Output hub of a robot arm's shoulder, between a strain wave gear and a slip clutch. Datum: inner face of the main bearing, z toward the arm; mm.

- Main bearing: inner ring 55 bore, 15 wide, eight M5 threads on a 65 circle. The hub enters it from the gear's side.
- Gear cup: bears at z = −11, 32 bore, eight holes for M6 on a 50 circle. The thin friction shim supplied with the gear lies between cup and hub.
- The gear's input shaft ends in a needle bearing, 26 outside and 12 long, from z = −15 to −3.
- A spacer ring, 55.3 bore and 2 thick, lies from z = 15 to 17 and passes the clutch's pressure on to the bearing's inner ring.
- Clutch parts stack from z = 17 to 45, bore 45. Their steel plates must turn with the hub. A 10 wide nut, M45 × 1.5, presses them with 33 kN.
- A cable tube of 16 runs through.
- Torque: 810 N m, where the clutch slips.
- Dry, inside a sealed joint. 100 a year.

Torque, clamping and a bearing seat meet in one small piece, so it is 42CrMo4 steel, turned and threaded, with flats and bolt circles milled.

A 78 mm flange, 11 mm thick, fills the space between bearing and gear cup. Both screw circles start from its gear side: M5 heads sunk 5.4 mm for the bearing, and M6 threads 8.8 mm deep for the cup. They are turned half a pitch apart so that they miss each other. At 810 N m each M6 has 810 / (8 × 0.025) = 4,050 N to pass on by friction. A screw of class 12.9 presses with about 16 kN, which on bare steel, at 0.15, holds only 2,400 N. So the gear's friction shim must go in: it needs 4,050 / 16,000 = 0.25, and such shims reach about 0.5. The preload takes hard tightening and so steel threads. A short spigot centres the cup.

Beyond the bearing a 45 mm shank carries the clutch. Two flats, 36 mm apart, key its plates. The 33 kN pulls on about 810 mm² there, only 41 MPa.

The bore is 28 mm past the needle seat and 24 mm at its shoulder, so the cable tube passes freely.

The part in build123d (millimetres):

```python
"""Shoulder hub."""

import math
from build123d import *

CLUTCH = {
    "Small": dict(d=76, shank=35, flats=30, plate=4.8, spring=(71, 36, 4, 4.3), nut=(44, 52, 8)),  # disc spring A71, 5.6 high when free, 22 kN as pressed; nut KM7
    "Large": dict(d=90, shank=45, flats=36, plate=5.8, spring=(90, 46, 5, 5.4), nut=(56, 65, 10)),  # disc spring A90, 7 high when free; nut KM9
}
CUP = {
    32: dict(od=110, w=14, pcd=100, m=5, teeth_d=81.3, depth=23.8, boss=52, boss_t=6.8, bore=26, out_pcd=40, rim=7, post=45, post_pcd=100),  # elbow
    40: dict(od=135, w=17, pcd=120, m=6, teeth_d=101.6, depth=28.6, boss=64, boss_t=8.5, bore=32, out_pcd=50, rim=3, post=18, post_pcd=92),  # shoulder
}
ROLLER_PCDS = (65, 105)
ROLLER_W = 15
NEEDLE_D = 26
NEEDLE_SEAT = 12
SHOULDER_FLANGE = 11
SHOULDER_SPACER = 2
TIGHT = 0.02
PITCH = {2.5: 0.45, 3: 0.5, 4: 0.7, 5: 0.8, 6: 1, 8: 1.25, 12: 1.75}
CLEAR = {2.5: 2.9, 3: 3.4, 4: 4.5, 5: 5.5, 6: 6.6}
SINK_D = {3: 6.5, 4: 7.5, 5: 9.5, 6: 11}
CUT = Mode.SUBTRACT


def polar(radius, angle, centre=(0, 0)):
    return centre[0] + radius * math.cos(math.radians(angle)), centre[1] + radius * math.sin(math.radians(angle))


def ring(pcd, count, start=0, centre=(0, 0)):
    """The places on a bolt circle."""
    return [polar(pcd / 2, start + 360 * k / count, centre) for k in range(count)]


def rounded(*corners):
    """A face through corners (x, y) or (x, y, radius)."""
    ends = []
    for before, here, after in zip(corners[-1:] + corners[:-1], corners, corners[1:] + corners[:1]):
        p, radius = Vector(here[:2]), here[2] if len(here) > 2 else 0
        u, v = (Vector(before[:2]) - p).normalized(), (Vector(after[:2]) - p).normalized()
        half = math.radians(u.get_angle(v)) / 2
        reach = radius / math.tan(half)
        ends.append((p + u * reach, p + (u + v).normalized() * (radius / math.sin(half) - radius) if radius else None, p + v * reach))
    edges = []
    for (start, middle, end), (onward, _, _) in zip(ends, ends[1:] + ends[:1]):
        if middle is not None:
            edges.append(Edge.make_three_point_arc(start, middle, end))
        if (onward - end).length > 1e-6:
            edges.append(Edge.make_line(end, onward))
    face = Face(Wire(edges))
    return face if face.normal_at().Z > 0 else -face


def oblong(x0, x1, y0, y1, radius=0):
    return rounded((x0, y0, radius), (x1, y0, radius), (x1, y1, radius), (x0, y1, radius))


def lay(axis, spot=(0, 0), at=0, side=1):
    """A place with its z along side * axis. On X a spot is (y, z), on Y (x, z), on Z (x, y); axis may also be a plane."""
    plane = {"X": Plane.YZ.offset(at), "Y": Plane.XZ.offset(-at), "Z": Plane.XY.offset(at)}[axis] if isinstance(axis, str) else axis.offset(at)
    turned_over = (side < 0) != (isinstance(axis, str) and axis == "Y")
    return plane.location * Pos(*spot) * Rot(180 * turned_over, 0, 0)


def prism(axis, a, b, face, mode=Mode.ADD):
    """Extrudes a face along an axis from a to b."""
    place = lay(axis, at=a, side=-1 if isinstance(axis, str) and axis == "Y" else 1)
    extrude(place * face, amount=abs(b - a), dir=Plane(lay(axis, side=1 if b > a else -1)).z_dir, mode=mode)


def half_section(profile):
    """The face of a profile of (diameter, z) or (diameter, z, chamfer)."""
    points = [Vector(p[0] / 2, p[1]) for p in profile]
    corners = []
    for k, p in enumerate(points):
        size = profile[k][2] if len(profile[k]) > 2 else 0
        corners += [p + (q - p).normalized() * size for q in (points[k - 1], points[(k + 1) % len(points)])] if size else [p]
    return Face(Wire.make_polygon([(p.X, 0, p.Y) for p in corners]))


def turned(*profile):
    """Revolves a profile about Z."""
    revolve(half_section(profile), Axis.Z)


def bored(axis, spots, a, b, profile):
    """Cuts a round hollow of (diameter, depth) at each spot, from the face at a toward b."""
    tool = Solid.revolve(half_section([(0, profile[0][1]), *profile, (0, profile[-1][1])]), 360, Axis.Z)
    with Locations(*[lay(axis, spot, a, 1 if b > a else -1) for spot in spots]):
        add(tool, mode=CUT)


def tapped(axis, spots, m, a, b):
    """A blind thread from a to b, and the drill's run-out below it."""
    depth, core = abs(b - a), m - PITCH[m]
    bored(axis, spots, a, b, [(m, 0), (m, depth), (core, depth), (core, depth + 2 * PITCH[m])])


def counterbored(axis, spots, m, a, b, sink):
    bored(axis, spots, a, b, [(SINK_D[m], 0), (SINK_D[m], sink), (CLEAR[m], sink), (CLEAR[m], abs(b - a))])


def shank_flats(size, a, b):
    """Two flats that key the clutch plates."""
    for side in (-1, 1):
        prism("Z", a, b, oblong(-25, 25, side * CLUTCH[size]["flats"] / 2, side * 25), CUT)


SHOULDER_CLUTCH_Z = ROLLER_W + SHOULDER_SPACER  # where the clutch parts start, from the bearing's inner face
SHOULDER_SHANK_END = 56

cup, shank, back, bore = CUP[40], CLUTCH["Large"]["shank"], -SHOULDER_FLANGE, NEEDLE_D - 2 * TIGHT
with BuildPart() as hub:  # goes through the crossed roller bearing from within; z from that bearing's inner face
    turned((bore, back - 4, 0.5), (cup["bore"] - 0.02, back - 4, 0.5), (cup["bore"] - 0.02, back), (78, back, 0.5), (78, 0), (54.98, 0), (54.98, SHOULDER_CLUTCH_Z - 0.5, 0.5), (shank, SHOULDER_CLUTCH_Z - 0.5),
           (shank, SHOULDER_SHANK_END, 1), (28, SHOULDER_SHANK_END, 0.5), (28, back + NEEDLE_SEAT), (24, back + NEEDLE_SEAT), (24, back - 4 + NEEDLE_SEAT), (bore, back - 4 + NEEDLE_SEAT))
    shank_flats("Large", SHOULDER_CLUTCH_Z - 0.5, SHOULDER_SHANK_END)
    counterbored("Z", ring(ROLLER_PCDS[0], 8, 22.5), 5, back, 0, 5.4)
    tapped("Z", ring(cup["out_pcd"], 8), cup["m"], back, back + 8.8)

result = hub.part
```
